Small reduction drives in a cleaning robot use this double gear in the middle of their train: two drive wheels, two turn brushes.

- It turns freely on a fixed 2 mm steel pin, in a room 8.9 mm long. Distances below are from the room's lid end.
- Driven by a 12-tooth acetal pinion, module 0.5, profile shift +0.3, 12.5 mm away, which covers 0.3 to 4.7 mm. Step 12 : 38.
- Drives a 40-tooth acetal wheel, module 0.6, profile shift −0.3, 15.6 mm away, which covers 5.2 to 8.6 mm. Step 12 : 40.
- All teeth have a 20° pressure angle.
- Up to 800 rpm; 5.6 N at the output teeth when rated, 10 N at peak.
- Greased, indoors.
- 240,000 a year.

Both neighbours are acetal, so this gear is PA6: unlike plastics wear less on each other. At 240,000 a year it is injection moulded with its teeth finished.

The ratios fix 38 teeth of module 0.5 and 12 of module 0.6. Shifts of −0.3 and +0.3 answer those of the mates and keep the standard centres; the plus shift also thickens the small pinion's roots. There, 10 N on about 3.4 mm of face gives 10 / (3.4 × 0.6 × 0.3) = 16 MPa at peak.

The wheel is 4.5 mm wide and the whole gear 8.4 mm long, which leaves 0.5 mm of end float. A pocket cores the wheel out to a 2 mm web, so that it cools evenly and stays round. The 2.1 mm bore runs on the pin.

The model, in CadQuery:

```python
"""Second gear. z = 0 is the outer face of its 38-tooth wheel, which looks toward the room's lid end and floats 0 to 0.5 mm from it; z points away from the lid."""

import math
import cadquery as cq

STAGES = [(0.5, 11, 28), (0.5, 12, 38), (0.6, 12, 40), (0.7, 12, 36)]
SHIFT, BACKLASH = 0.3, 0.07
WIDE = 4.5
GEAR_L = 8.4
PIN_D = 2


def polar(r, angle):
    return r * math.cos(math.radians(angle)), r * math.sin(math.radians(angle))


def teeth(module, count, shift):
    """Involute spur teeth, 20 degrees, with one tooth on +x."""
    pitch, pressure = module * count / 2, math.radians(20)
    base, tip, root = pitch * math.cos(pressure), pitch + module * (0.95 + shift), pitch - module * (1.25 - shift)

    def involute(r):
        a = math.acos(min(1, base / r))
        return math.tan(a) - a

    def flank(r, k, side):
        half = (math.pi / 2 + 2 * shift * math.tan(pressure) - BACKLASH / module) / count + involute(pitch) - involute(r)
        return polar(r, 360 * k / count + side * math.degrees(half))

    middle = (max(base, root) + tip) / 2
    outline = cq.Workplane("XY").moveTo(*flank(root, 0, -1))
    for k in range(count):
        if k:
            outline = outline.lineTo(*flank(root, k, -1))
        outline = (
            outline.threePointArc(flank(middle, k, -1), flank(tip, k, -1))
            .lineTo(*flank(tip, k, 1))
            .threePointArc(flank(middle, k, 1), flank(root, k, 1))
        )
    return outline.close()


def pinion_teeth(stage):
    return teeth(STAGES[stage][0], STAGES[stage][1], SHIFT)


def wheel_teeth(stage):
    return teeth(STAGES[stage][0], STAGES[stage][2], -SHIFT)


def lighten(stage, hub_r, face, floor):
    """Cores a wheel out to a web between hub and rim."""
    module, _, count = STAGES[stage]
    rim_r = module * (count / 2 - 1.55) - 1.3
    return cq.Workplane("XY", origin=(0, 0, face)).circle(rim_r).circle(hub_r).extrude(floor - face)


stage = 1
width = WIDE

wheel = wheel_teeth(stage).extrude(width)
pinion = pinion_teeth(stage + 1).extrude(GEAR_L - width).translate((0, 0, width))
bore = cq.Workplane("XY").circle((PIN_D + 0.1) / 2).extrude(GEAR_L)

result = wheel.union(pinion).cut(lighten(stage, 2.5, 0, width - 2)).cut(bore)
```
